- Carries a servo motor's torque through the middle of a reducer to two gears on its far side.
- Measure from the motor's mounting face. The shaft is 22 across, with a shoulder at 7 and its end at 45, a 6 x 6 x 22 key and an M8 thread in its end.
- The reducer begins at 64 and has a bore of 26.
- Both driven gears have 54 straight teeth of module 1, pressure angle 20°. Their axes lie 36 to either side, and their teeth stand from 119 to 127.
- Peak torque 16 N m, shared by the two; up to 4,050 rpm, reversing.
- Nothing else supports the far end.
- Runs in grease that is renewed at services; 300 a year.

Half of 1 × (54 + 18) is 36, so the gear has 18 teeth and a tip of 20. That passes the reducer's 26 bore, so sleeve, stem and teeth can be one piece, with no joint to run out.

Each mesh takes 16,000 / 9 / 2 = 889 N on 8 of width. The flanks see about 1,370 MPa, which needs a hard case: 16MnCr5, hobbed and case-hardened, with the bore ground.

The sleeve is 36 across and ends at 50, ahead of the reducer. Its blind bore stops on the shaft's end at 45, and a groove there lets the broach run out. Past it a stem of 20 leads to teeth from 115 to 129.

Behind the teeth a neck of 15 gives the hob room. A long M8 screw goes through a 9 hole from the tip, so the neck is a tube: 28 MPa in torsion at the peak.

CAD program (CadQuery, mm):

```python
"""J2 input gear."""

import math
import cadquery as cq

LEAD = 0.5  # lead-in chamfer
BACKLASH = 0.06  # of a module, off each tooth

# the motor's shaft
shaft = 22
shoulder = 7
blind = 45
key = (6, 6, 22)
KEY_DEPTH = 3.5  # DIN 6885, in the shaft
END_SCREW_CLEAR = 9

module = 1
teeth = 18
J2_MOTOR_Y = 36
J2_FACE_Y = -102
MESH_START = 11  # of the wheel's teeth, from the output face

STEM_TEETH, HOB_ROOM = 14, 12  # length of the teeth, and of the neck that the hob runs out in
CHIP_ROOM = (3.5, 3.15)  # the groove that the broach runs out in: depth, width


def polar(radius, angle):
    return radius * math.cos(math.radians(angle)), radius * math.sin(math.radians(angle))


def tooth_gap(module, teeth, length):
    """A gap between involute teeth of 20 degrees, on +x."""
    pitch, pressure = module * teeth / 2, math.radians(20)
    base, past, root = pitch * math.cos(pressure), pitch + 1.1 * module, pitch - 1.25 * module
    middle = (base + past) / 2

    def flank(radius, side):
        roll = math.acos(base / max(radius, base))
        half = (math.pi / 2 + BACKLASH) / teeth - math.tan(pressure) + pressure + math.tan(roll) - roll
        return polar(radius, side * math.degrees(half))

    return (
        cq.Workplane("XY")
        .moveTo(*flank(root, -1))
        .lineTo(*flank(base, -1))
        .threePointArc(flank(middle, -1), flank(past, -1))
        .threePointArc((past, 0), flank(past, 1))
        .threePointArc(flank(middle, 1), flank(base, 1))
        .lineTo(*flank(root, 1))
        .threePointArc((root, 0), flank(root, -1))
        .close()
        .extrude(length)
    )


# A sleeve with a relieved blind bore, a stem, and the teeth at the far side of the reducer
bore, sleeve, stem = shaft / 2, shaft / 2 + 7, module * (teeth + 2) / 2
start, step = shoulder + 3, blind + 5
end = J2_MOTOR_Y - J2_FACE_Y - MESH_START + 2
face = end - STEM_TEETH

wheel = (
    cq.Workplane("XZ")
    .polyline([
        (bore + LEAD, start),
        (sleeve - LEAD, start),
        (sleeve, start + LEAD),
        (sleeve, step - 1),
        (sleeve - 1, step),
        (stem + 1, step),
        (stem, step + 1),
        (stem, end - LEAD),
        (stem - LEAD, end),
        (END_SCREW_CLEAR / 2, end),
        (END_SCREW_CLEAR / 2, blind),
        (bore, blind),
        (bore, start + LEAD),
    ])
    .close()
    .revolve(360, (0, 0), (0, 1))
)

gap = tooth_gap(module, teeth, STEM_TEETH).translate((0, 0, face))
for i in range(teeth):
    wheel = wheel.cut(gap.rotate((0, 0, 0), (0, 0, 1), (i + 0.5) * 360 / teeth))

# DIN 6885 keyway: its width, and how far it reaches from the axis
width, reach = key[0], shaft / 2 - KEY_DEPTH + key[1] + 0.3
wheel = wheel.cut(cq.Workplane("XY").box(reach, width, blind, centered=(False, True, False)))

chip_groove = (
    cq.Workplane("XY", origin=(0, 0, blind - CHIP_ROOM[1]))
    .circle(shaft / 2 + CHIP_ROOM[0])
    .extrude(CHIP_ROOM[1])
)
hob_neck = (
    cq.Workplane("XY", origin=(0, 0, face - HOB_ROOM))
    .circle(shaft)
    .circle(module * (teeth - 3) / 2)
    .extrude(HOB_ROOM)
)

result = wheel.cut(chip_groove).cut(hob_neck)
```
